Inside a disinfectant tank, a shallow basin with mist-making discs hangs from the lid on four of these.

- Lid's underside to the top of the basin's floor: 167 mm.
- They stand at the corners of a rectangle 110 by 114 mm. A hand must pass between the pairs that are 110 apart, with at least 100 mm clear. Its way ends 22 mm below the lid.
- Lid and basin are HDPE. The lid is 12 thick, and its M4 screw with a 2 mm sealing washer comes from above. The basin's floor is 2.4 thick, with an M4 screw from below.
- The filled basin weighs 40 N. If the robot hits a wall, each hanger takes 33 N sideways.
- Constant splashing with disinfectant.
- 800 a year.

The hand sets the thickness: 110 mm between centres less 100 mm clear leaves at most 10 mm. Bar of 9.5 mm is the choice, with 100.5 mm between.

The bar itself is strong enough. The basin's thin floor hardly holds its lower end, so 33 N sideways over 167 mm bends it at the lid with up to 5.5 N m, about 65 MPa. The basin's weight is 10 N on each.

Its upper end as drawn is too small for the lid. Half of the flat face, 8.5 mm across with a 4.5 mm hole under it, would press on the HDPE with about 125 MPa, and HDPE yields at about 25. Before it is made, the bar needs a collar at the lid's end, 20 mm across and 4 mm thick, within the 167 mm. That brings the pressure down to about 10 MPa, and the collar lies above the hand's way. It can't be wider, as the fill fitting is close by.

Stainless 316, passivated, stands the splashing, and a smooth round bar is easy to wipe. It is cut to 167 mm with its edges broken.

Both ends are tapped M4, 12 mm deep. An M4 × 20 from above reaches 6 mm in, and an M4 × 12 from below 9.6 mm. The blind threads keep liquid from running through the bar, and the flat ends seat squarely on lid and basin.

The part in build123d (millimetres):

```python
"""Basin hanger."""

from build123d import *

PITCH = {3: 0.5, 4: 0.7, 5: 0.8, 6: 1}
HANGER_D = 9.525
HANGER_L = 167
HANGER_TAP = 12


def turned(*points):
    """The half section of a turned piece, from (radius, z) points."""
    with BuildSketch() as section:
        with BuildLine():
            Polyline(*points, close=True)
        make_face()
    return section.sketch


def rod_section(diameter, length, bore=0.0):
    """A length of bar with broken edges."""
    r = diameter / 2
    return turned((bore / 2, 0), (r - 0.5, 0), (r, 0.5), (r, length - 0.5), (r - 0.5, length), (bore / 2, length))


def drilled_depth(thread, depth):
    """A blind tapped hole is drilled four pitches deeper than its thread."""
    return depth + 4 * PITCH[thread]


diameter = HANGER_D
length = HANGER_L
thread = 4
depth = HANGER_TAP

with BuildPart() as rod:
    revolve(Plane.XZ * rod_section(diameter, length), Axis.Z)
    with Locations(Pos(0, 0, length), Rot(180, 0, 0)):
        Hole(thread / 2, depth)
        Hole((thread - PITCH[thread]) / 2, drilled_depth(thread, depth))

result = rod.part
```
